Job: a cover that keeps fingers and falling dirt off the top wafer in a rack, while the operator can still see it. It must not hold a static charge.

Datum: rack centre, mid-depth, top of the ledges; mm. The aluminium side walls are 276 deep. Their ledges start 131.25 from the centre and end at walls 138.75 out. A cross-member passes 11.5 above. The cover slides in from the front.

At the right front the ledge is missing forward of 82 from mid-depth. A wire gate swings there, through the cover's level, within 37.4 of a pivot 141 right and 123 forward.

Two M2 screws point down, with their tips 2.5 above the ledges: 134.75 left, 119 forward, and 134.75 right, 72 forward. They must keep the cover in.

It is washed in water with neutral detergent and dried at 60 °C. Quantity: 1,500 a year.

Clear and charge-draining together point to static-dissipative polycarbonate. I rout it from 4 thick sheet in one set-up. Its limit is alcohol, which must be kept off.

The sheet is 276 square in a space of 277.5. Warmed from 20 to 60 °C it outgrows the aluminium by about 0.5, well inside the 1.5 of play.

The right front corner is cut away from 84 right and from 82 forward. The cut ends where the ledge ends and leaves nearly 20 beside the gate's swing. The two corners at 84 right have a radius of 4, since sharp corners start cracks. The other four have a radius of 1, since square ones would be sharp to the hand and could catch on the walls as the cover slides in.

Instead of holes, each screw tip gets a recess 4 wide and 1.5 deep, running 7 in from the edge. The tip bears on the 2.5 that remains and stops the sheet from sliding out. As the recess is open at the edge, the sheet can still grow sideways.

The model, in CadQuery:

```python
"""Shield."""

import cadquery as cq

DEPTH = 276
SHIELD_W = 276
SHIELD_T = 4
SHIELD_CUT_X, SHIELD_R, SHIELD_CORNER_R = 84, 4, 1  # the corner at the gate is cut back
SHIELD_LEFT_Y = -119
SHIELD_RIGHT_Y = -72
RECESS_L, RECESS_W, RECESS_FLOOR = 7, 4, 2.5  # a screw's tip bears in each; open to the edge, for heat growth
STEP_Y = -82

shield = (
    cq.Workplane("XY")
    .polyline([
        (-SHIELD_W / 2, -DEPTH / 2),
        (SHIELD_CUT_X, -DEPTH / 2),
        (SHIELD_CUT_X, STEP_Y),
        (SHIELD_W / 2, STEP_Y),
        (SHIELD_W / 2, DEPTH / 2),
        (-SHIELD_W / 2, DEPTH / 2),
    ])
    .close()
    .extrude(SHIELD_T)
    .edges("|Z")
    .filter(lambda e: abs(e.Center().x - SHIELD_CUT_X) < 0.01)
    .fillet(SHIELD_R)
    .edges("|Z")
    .filter(lambda e: abs(abs(e.Center().x) - SHIELD_W / 2) < 0.01)
    .fillet(SHIELD_CORNER_R)
)

recesses = (
    cq.Workplane("XY")
    .workplane(offset=RECESS_FLOOR)
    .pushPoints([(-SHIELD_W / 2, SHIELD_LEFT_Y), (SHIELD_W / 2, SHIELD_RIGHT_Y)])
    .slot2D(2 * RECESS_L, RECESS_W)
    .extrude(SHIELD_T)
)

result = shield.cut(recesses)
```
